One gear has to drive two PA6 pinions at once, 93° apart in plan, in a toy robot made 50,000 times a year. Each pinion has 16 teeth of module 0.4 and 20° pressure angle, must turn 1.875 times as fast as this gear, and has its axis 6 mm above the table at the mesh, one axis level and the other falling outward at 3.7°; their teeth cover the band from 4.4 to 8.2 mm from this gear's upright axis. The gear goes on the lower end of a 2 mm steel shaft that ends 9.7 mm above the table, runs up against a fixed plastic face at 13.4 mm, must clear a 2 mm axle that crosses its axis at a height of 6 mm, and passes 11 mN m at stall.

Two pinions lying level or nearly so under one upright shaft call for a crown gear with its teeth pointing down. The ratio gives 16 × 1.875 = 30 teeth on a 6 mm pitch radius. Acetal runs well against PA6, and moulding forms teeth, drum and bore together.

The teeth are 0.87 mm wide and straight-sided. At stall, 11 mN m over 6 mm is 1.8 N. Even if one tooth took it all at its tip, the stress would peak at about 21 MPa, 0.27 mm below the tip, well within acetal's strength.

The drum is 13.2 mm across and hollow from below, with a 1.2 mm web, so it cools evenly and the pinions' ends have room inside it.

The hub stands 0.55 mm above the drum and runs on the fixed face with 0.05 mm of play. The pinions push the gear up, so this face sets both meshes. The bore is blind: the gear is pressed on until the shaft bottoms, with no gauge. The hub's foot stays 1.8 mm above the axle.

The part in CadQuery (millimetres):

```python
"""Crown gear. Built about its pitch plane, with the teeth pointing down. Its hub runs against the shelf, which sets the depth of both meshes."""

import math
import cadquery as cq

RIB = 1.2
LEAN = 0.05
PRESS_D = 1.94
HUB_D = 3.8
THRUST_PLAY = 0.05
LEAD_IN = 0.3
BORE_FLOOR = 0.9  # closes the bore of a gear or hub at a shaft's end, and stops it when it is pressed on
WHEEL_D = 12
AXLE_Z = WHEEL_D / 2
PRESSURE_ANGLE = 20
CROWN_MODULE, CROWN_TEETH, CROWN_D, CROWN_FACE, CROWN_LAND, CROWN_TOP, CROWN_R = 0.4, 30, 13.2, 0.9, 0.2, 12.8, 0.8
AXLE_PINION_TEETH = 16
CROWN_SHAFT_Z = 9.7
CROWN_PITCH_Z = AXLE_Z + CROWN_MODULE * AXLE_PINION_TEETH / 2
SHELF_Z = 13.4


def turned(*corners):
    """A round piece from its half section, as radius and height."""
    return cq.Workplane("XZ").polyline(corners).close().revolve(360, (0, 0, 0), (0, 1, 0))


def blind_bore(diameter, mouth, floor):
    """A blind bore with a lead-in."""
    r, inward = diameter / 2, math.copysign(LEAD_IN, floor - mouth)
    return turned((0, mouth), (r + LEAD_IN, mouth), (r, mouth + inward), (r, floor), (0, floor))


tip, root, top = -CROWN_MODULE, 1.25 * CROWN_MODULE, CROWN_TOP - CROWN_PITCH_Z
outer, inner, hub_top = CROWN_D / 2, CROWN_D / 2 - CROWN_FACE, SHELF_Z - THRUST_PLAY - CROWN_PITCH_Z
stop = CROWN_SHAFT_Z - CROWN_PITCH_Z
root_half = CROWN_LAND / 2 + (root - tip) * math.tan(math.radians(PRESSURE_ANGLE))
tooth = (
    cq.Workplane("YZ")
    .workplane(offset=inner)
    .polyline([(-CROWN_LAND / 2, tip), (CROWN_LAND / 2, tip), (root_half, root), (-root_half, root)])
    .close()
    .extrude(CROWN_FACE - 0.03)
)
teeth = (
    cq.Workplane("XY")
    .polarArray(0, 180 / CROWN_TEETH, 360, CROWN_TEETH)
    .eachpoint(lambda loc: tooth.val().moved(loc))
)
crown = turned(
    (0, stop - BORE_FLOOR), (HUB_D / 2 - LEAN, stop - BORE_FLOOR), (HUB_D / 2, top - RIB), (inner - 0.2, top - RIB), (inner - 0.1, root),
    (outer, root), (outer - 0.05, top), (HUB_D / 2, top), (HUB_D / 2, hub_top), (0, hub_top),
)
# the rim's top edge is the second widest circle, after the one at the root
crown = crown.edges("%CIRCLE").edges(cq.selectors.RadiusNthSelector(-2)).fillet(CROWN_R)

result = crown.union(teeth).cut(blind_bore(PRESS_D, hub_top, stop))
```
